This is the rotor shaft of a 6 N m servo motor, running at 3,000 rpm. Positions are rearward from the flange plane.

| Neighbour | Interface |
|---|---|
| Customer's hub | 24 k6, from -50 to 0, M8 centre thread, stops at 0 |
| Front bearing | bore 30, from 4.5 to 17.5, held in front by a 1.5 mm circlip, groove 28.6 |
| Brake hub | bore 30.02, from 17.5 to 62, key 8 x 7 x 40 |
| Rotor pack | bore 30, from 71.5 to 128.5 |
| Rear bearing | bore 20, from 143 to 157 |
| Encoder coupling | slot 2.94 x 9 mm, to grip a 3 mm tongue, 3.5 deep, floor at 161.9 |

The hub and front bearing go on from the front, the rest from the rear. Hub and rotor pack each need an end stop. Loads: 700 N radial at -25, 250 N axial, torque 13.2 N m peak. We build 20,000 a year.

Parts arrive from both ends, so the diameters must fall away from one stop. I put a 34 mm collar between 62 and 71.5 mm: the brake hub meets its front and the rotor pack its rear.

Behind it come a 30.04 mm press seat, a 26 mm neck, the bearing seat of 20.007 mm and an 8 mm tail with a 3 mm tongue. In front, the bearing seat is 30.007 mm, so the hub's 30.02 mm bore slides over it. It tightens only on the last 25 mm, which are 30.04 mm. The press there is light, because the key carries the torque.

The shaft is turned from C45 bar, milled for keyway and tongue, and its seats are ground. An undercut of 23.5 mm lets a hub lie flat on the shoulder. Bending there is 700 x 25 / 1,274 = 14 MPa, far below what C45 stands in fatigue.

The part in CadQuery (millimetres):

```python
"""Shaft."""

import cadquery as cq

FRONT_L = 55.5
RING_L = 20
HOUSING_L = 49
SHEET = 0.5
ROTOR_SHEETS = 90
CORE_L = SHEET * ROTOR_SHEETS
RING_AT = FRONT_L
HOUSING_AT = RING_AT + RING_L
MIDDLE = HOUSING_AT + HOUSING_L / 2
CORE_AT = MIDDLE - CORE_L / 2
LEAD_IN = 0.5
TAP_DRILL = {2.5: 2.05, 3: 2.5, 4: 3.3, 5: 4.2, 6: 5, 8: 6.8}
PITCH = {2.5: 0.45, 3: 0.5, 4: 0.7, 5: 0.8, 6: 1, 8: 1.25}
END_D, END_L, END_CHAMFER, CENTRE_THREAD, CENTRE_SINK_D = 24, 50, 1.2, 19, 12
RELIEF_D, RELIEF_L = 23.5, 2.5  # undercut before the shoulder, which lies in the flange's plane
FRONT_BEARING, FRONT_BEARING_AT = (30, 38, 55, 13), 4.5  # 6006: bore, inner ring, outside, width
REAR_BEARING, REAR_BEARING_AT = (20, 28.6, 47, 14), 143  # 6204
K6 = 0.008
K5 = 0.007
PRESS = 0.04
FRONT_CLIP = (28.6, 1.5, 3.5, 5)  # DIN 471 30: groove, thickness, width, lug
CLIP_PLAY = 0.1
SEAT_D, COLLAR_D, NECK_D = 30, 34, 26
COLLAR_AT = 62
HUB_BORE_D, HUB_SEAT_AT, HUB_PRESS = SEAT_D + 0.02, 37, 0.02  # F6: it passes the bearing's seat, and is pressed lightly on its own, as the key takes the torque
KEY, KEY_DEEP, KEY_AT = (40, 8, 7), 4, 40  # DIN 6885 A; it fills the hub's keyway, for balance, and clocks the hub before its seat grips
TAIL_D, TONGUE_AT, TONGUE_W, TONGUE_L = 8, 158, 3, 3.5
PLATE_HUB_L = 6


def drill_depth(size, thread):
    """A blind hole goes three pitches past its thread."""
    return thread + 3 * PITCH[size]


def half_section(points):
    """A profile of (radius, z) to revolve about z."""
    return cq.Workplane("XZ").polyline(points).close()


def ring(bore, outside, start, end):
    section = half_section([(bore / 2, start), (outside / 2, start), (outside / 2, end), (bore / 2, end)])
    return section.revolve(360, (0, 0, 0), (0, 1, 0))


SEAT_FROM, SEAT_TO = CORE_AT - PLATE_HUB_L, CORE_AT + CORE_L + PLATE_HUB_L
SHAFT_STEPS = [(END_D + K6, -END_L, 0), (FRONT_BEARING[0] + K5, 0, HUB_SEAT_AT), (HUB_BORE_D + HUB_PRESS, HUB_SEAT_AT, COLLAR_AT),
               (COLLAR_D, COLLAR_AT, SEAT_FROM), (SEAT_D + PRESS, SEAT_FROM, SEAT_TO + 1), (NECK_D, SEAT_TO + 1, REAR_BEARING_AT),
               (REAR_BEARING[0] + K5, REAR_BEARING_AT, REAR_BEARING_AT + REAR_BEARING[3]), (TAIL_D, REAR_BEARING_AT + REAR_BEARING[3], TONGUE_AT + TONGUE_L)]
SHAFT_GROOVES = {"undercut": (RELIEF_D, -RELIEF_L, 0), "circlip groove": (FRONT_CLIP[0], FRONT_BEARING_AT - FRONT_CLIP[1] - CLIP_PLAY, FRONT_BEARING_AT)}


def shaft_profile(steps=SHAFT_STEPS):
    """(radius, z) along the shaft; each step but the brake hub's seat has a lead-in at the end from which its part goes on."""
    points = []
    for d, start, end in steps:
        edge = END_CHAMFER if start == -END_L else 0 if start == HUB_SEAT_AT else LEAD_IN
        points += [(d / 2 - edge, start), (d / 2, start + edge)] if start <= COLLAR_AT else [(d / 2, start)]
        points += [(d / 2, end - edge), (d / 2 - edge, end)] if start >= COLLAR_AT else [(d / 2, end)]
    return list(dict.fromkeys(points))


def tongue_cheeks(tip, way):
    """What is milled off both sides of a tongue, with the lead-in at its tip; way leads from the tip to the root."""
    half, root = TONGUE_W / 2, tip + way * TONGUE_L
    cheek = half_section([(half - LEAD_IN, tip), (half, tip + way * LEAD_IN), (half, root), (TAIL_D, root), (TAIL_D, tip)])
    return cheek.extrude(TAIL_D, both=True).mirror("YZ", union=True)


shaft = half_section([(0, -END_L), *shaft_profile(), (0, TONGUE_AT + TONGUE_L)]).revolve(360, (0, 0, 0), (0, 1, 0))
for floor, start, end in SHAFT_GROOVES.values():
    shaft = shaft.cut(ring(floor, COLLAR_D, start, end))

shaft = (
    shaft.faces("<Z").workplane(origin=(0, 0, -END_L))
    .hole(TAP_DRILL[8], drill_depth(8, CENTRE_THREAD))
    .faces("<Z").workplane(origin=(0, 0, -END_L))
    .cskHole(8, CENTRE_SINK_D, 60, CENTRE_THREAD)
)

keyway = (
    cq.Workplane(cq.Plane(origin=(0, SEAT_D / 2 - KEY_DEEP, KEY_AT), xDir=(0, 0, 1), normal=(0, 1, 0)))
    .slot2D(*KEY[:2])
    .extrude(KEY[2])
)
shaft = shaft.cut(keyway).cut(tongue_cheeks(TONGUE_AT + TONGUE_L, -1))

result = shaft
```
